- Shuts the back of a twin outlet, keeps its six contacts in and locates three busbars. Datum: the outlet's back face, centred.
- The outlet is 47.9 mm long. Three 2.4 mm studs stand on its centreline, 20.2 mm apart.
- Its two bosses, 23.5 mm apart and 13.4 mm wide inside, each hold three contacts at 7 mm pitch, resting 1.8 mm inside, the middle one 4 mm aside. Walls of 1.1 mm part them.
- Each contact has a tail of 6 x 0.8 mm running out to the back, 2.4 mm above its centre. Seen from the outlet's front, the tails are centred 3 mm right of their boss's centre, the middle one 1 mm left of it.
- The bars, 6.3 x 0.8 mm on edge, lie 8.6 and 1.6 mm above centre and 5.4 mm below, their front edges 4.55 mm behind the datum. They are pressed in from behind and soldered to the tails.
- Plug friction pushes one boss's contacts back with 50 N.
- 230 V between poles.
- Yearly need: 120,000.

Soldering happens a few millimetres away, so the material is PBT with 30% glass, flame retardant, from a two-plate mould.

The plate is 1.5 mm thick and 24 mm high. Between two studs, 50 N bends it by about 246 N·mm. With the tail slots taken out, the section is 20.4 x 1.5² / 6 = 7.65 mm³, so the stress is 32 MPa even without the pads' help.

Six pads, 1.8 mm high, enter the chambers, 0.2 mm clear of the walls between them. They carry the contacts and lengthen the surface path between poles. The tail slots have 0.2 mm of play all round.

At each end a 1.2 mm comb reaches back to the bars' centrelines. Its slots are 1.8 mm wide at the mouth and about 1.25 mm at the seat, so a bar finds its place as it is pressed in.

The part in CadQuery (millimetres):

```python
"""Outlet cover. It shuts the chambers at z = 0. Its pads enter them, carry the contacts and lengthen the creepage; two combs seat and part the busbars."""

import cadquery as cq

LEAD_IN = 0.3
FIT = 0.2
DRAFT = 0.5
OUTLET_PITCH = 23.5
CORE = (15.8, 23)
CUP = (22, 30)
POLE_PITCH = 7
EARTH_OFF = 4
SEAT = 19.5  # depth at which the contacts stand: their tips lie 5.5 behind the face, for reinforced insulation at 250 V
CUP_WALL = 1.2
CORE_WALL = 1.2
CHAMBER_R = 1.4
PARTITION = 1.1
PAD_H = 1.8
SHELL_DEPTH = SEAT + PAD_H
OUTLET_SHELL = (OUTLET_PITCH + CUP[0] + 2 * CUP_WALL, CUP[1] + 2 * CUP_WALL)
OUTLET_X = (-OUTLET_PITCH / 2, OUTLET_PITCH / 2)
POLES = [(EARTH_OFF / 2, POLE_PITCH), (-EARTH_OFF / 2, 0), (EARTH_OFF / 2, -POLE_PITCH)]  # line, earth, neutral
TWIN_POLES = [(at + x, y) for at in OUTLET_X for x, y in POLES]
COVER, COVER_T, COVER_R, COMB_T = (OUTLET_SHELL[0], 24), 1.5, 1, 1.2
STUD_D = 2.4
STUD_PITCH = 20.2
STRIP_T = 0.8
CLIP_W = 5.6
LEAF_W = 6
LEAF_X = 1
LEAF_Y = (CLIP_W - STRIP_T) / 2
TAIL_SLOT = (LEAF_W + 2 * FIT, STRIP_T + 2 * FIT)
BUS_W = 6.3
BUS_T = 0.8
BUS_DEPTH = 29
BUS_Y = [y + LEAF_Y - (STRIP_T + BUS_T) / 2 for _, y in POLES]


def rearward(depth=0):
    """A sketch plane at that depth behind z = 0, the outlet's back face, looking to the back."""
    return cq.Plane(origin=(0, 0, -depth), xDir=(1, 0, 0), normal=(0, 0, -1))


seat = BUS_DEPTH - BUS_W / 2 - SHELL_DEPTH

plate = cq.Sketch().rect(*COVER).vertices().fillet(COVER_R)
pad = (
    cq.Sketch()
    .rect(CORE[0] - EARTH_OFF - 2 * (CORE_WALL + FIT), POLE_PITCH - PARTITION - 2 * FIT)
    .vertices()
    .fillet(CHAMBER_R)
    .reset()
    .push([(2 * LEAF_X, LEAF_Y)])
    .rect(*TAIL_SLOT, mode="s")
    .reset()
)
notch = cq.Sketch().trapezoid(BUS_T + 2 * FIT + 2 * LEAD_IN, BUS_W / 2, 85)

pads = cq.Workplane("XY").pushPoints(TWIN_POLES).placeSketch(pad).extrude(PAD_H)
tail_slots = (
    cq.Workplane("XY", origin=(0, 0, -COVER_T))
    .pushPoints([(x + LEAF_X, y + LEAF_Y) for x, y in TWIN_POLES])
    .rect(*TAIL_SLOT)
    .extrude(COVER_T + PAD_H)
)
stud_holes = (
    cq.Workplane("XY", origin=(0, 0, -COVER_T))
    .rarray(STUD_PITCH, 1, 3, 1)
    .circle((STUD_D + FIT) / 2)
    .extrude(COVER_T + PAD_H)
)
combs = (
    cq.Workplane(rearward(COVER_T))
    .rarray(COVER[0] - COMB_T, 1, 2, 1)
    .rect(COMB_T, COVER[1] - 2 * COVER_R)
    .extrude(seat + BUS_W / 2 - COVER_T, taper=DRAFT)
)
notches = (
    cq.Workplane("YZ")
    .pushPoints([(y, -seat - BUS_W / 4) for y in BUS_Y])
    .placeSketch(notch)
    .extrude(COVER[0], both=True)
)

cover = (
    cq.Workplane("XY", origin=(0, 0, -COVER_T))
    .placeSketch(plate)
    .extrude(COVER_T, taper=DRAFT)
    .union(pads)
    .cut(tail_slots)
    .cut(stud_holes)
    .union(combs)
    .cut(notches)
)

result = cover
```
